Inside a narrow clamp, a piston slides 81.2 mm in a flat oval bore, 40 mm wide and 81 mm high, with up to 8 bar on either side. It sits at the middle on a 10 mm rod end, against a 14 mm shoulder, and a 20 mm round nut clamps it from behind. A double-acting lip seal needs a groove 5.4 mm wide whose root lies 3 mm inside the bore. A PTFE guide tape, 4 x 1.5 mm, should run 0.05 mm from the bore so that metal never touches it. The whole piston can be up to 20 mm thick, and should be light, because it stops at the end of every stroke. The clamp is built 2,000 times a year.

An oval cannot be turned, so the piston is milled from 6061-T6 flat bar, and a disc cutter runs round it for both grooves.

It is 16 mm thick and 0.4 mm smaller than the bore all round. The seal groove is 5.4 mm wide with its root 3 mm inside the bore. The tape groove's root is 1.55 mm inside, so the 1.5 mm tape stands proud of the metal and runs 0.05 mm from the bore.

Each face is dished 4 mm deep, which saves mass and sinks the rod's shoulder and the nut's seat. An 8 mm web remains. At 8 bar each half of the piston pushes with 1,160 N about 18 mm from the middle. Even without the rims, the web beside the hole would see about 100 MPa, against a yield of 276 MPa. The rod's shoulder bears on 44 mm², or 53 MPa before tightening.

The part in FreeCAD (millimetres):

```python
"""Piston."""

import FreeCAD as App
import Part
from FreeCAD import Vector

M10 = (10, 1.5, 8.5)
LEAD_IN = 0.4  # chamfer at the mouths of holes
BORE_R = 20
BORE_FLAT = 41
PISTON_T = 16
PISTON_PLAY = 0.4
PISTON_DISH = 4
PISTON_DISH_R = 15
PISTON_GROOVE = (2, 5.4, 17)
BAND_GROOVE = (9.4, 4.2, 18.45)
PISTON_WEB = PISTON_T - 2 * PISTON_DISH


def oval(radius, start, height):
    """The flat oval of the cylinder, with this radius at its ends, from z = start upward."""
    y = BORE_FLAT / 2
    a, b = Vector(radius, y, start), Vector(-radius, y, start)
    c, d = Vector(-radius, -y, start), Vector(radius, -y, start)
    outline = Part.Wire([
        Part.Arc(a, Vector(0, y + radius, start), b).toShape(),
        Part.LineSegment(b, c).toShape(),
        Part.Arc(c, Vector(0, -y - radius, start), d).toShape(),
        Part.LineSegment(d, a).toShape(),
    ])
    return Part.Face(outline).extrude(Vector(0, 0, height))


def oval_groove(start, width, root):
    """A groove all round an oval, from z = start upward."""
    return oval(BORE_R + 1, start, width).cut(oval(root, start, width))


part = oval(BORE_R - PISTON_PLAY, 0, PISTON_T)
rims = [e for e in part.Edges
        if abs(e.CenterOfMass.z) < 1e-4 or abs(e.CenterOfMass.z - PISTON_T) < 1e-4]
part = part.makeChamfer(LEAD_IN, rims)
part = part.cut(oval_groove(*PISTON_GROOVE))
part = part.cut(oval_groove(*BAND_GROOVE))
for z in (0, PISTON_T - PISTON_DISH):
    part = part.cut(oval(PISTON_DISH_R, z, PISTON_DISH))

# hole through the web, with a chamfered mouth at the lower dish
mouth = Part.makeCone(M10[0] / 2 + LEAD_IN, M10[0] / 2, LEAD_IN, Vector(0, 0, PISTON_DISH))
hole = Part.makeCylinder(M10[0] / 2, PISTON_WEB - LEAD_IN, Vector(0, 0, PISTON_DISH + LEAD_IN))
part = part.cut(mouth.fuse(hole))

result = part
Part.show(result)
```
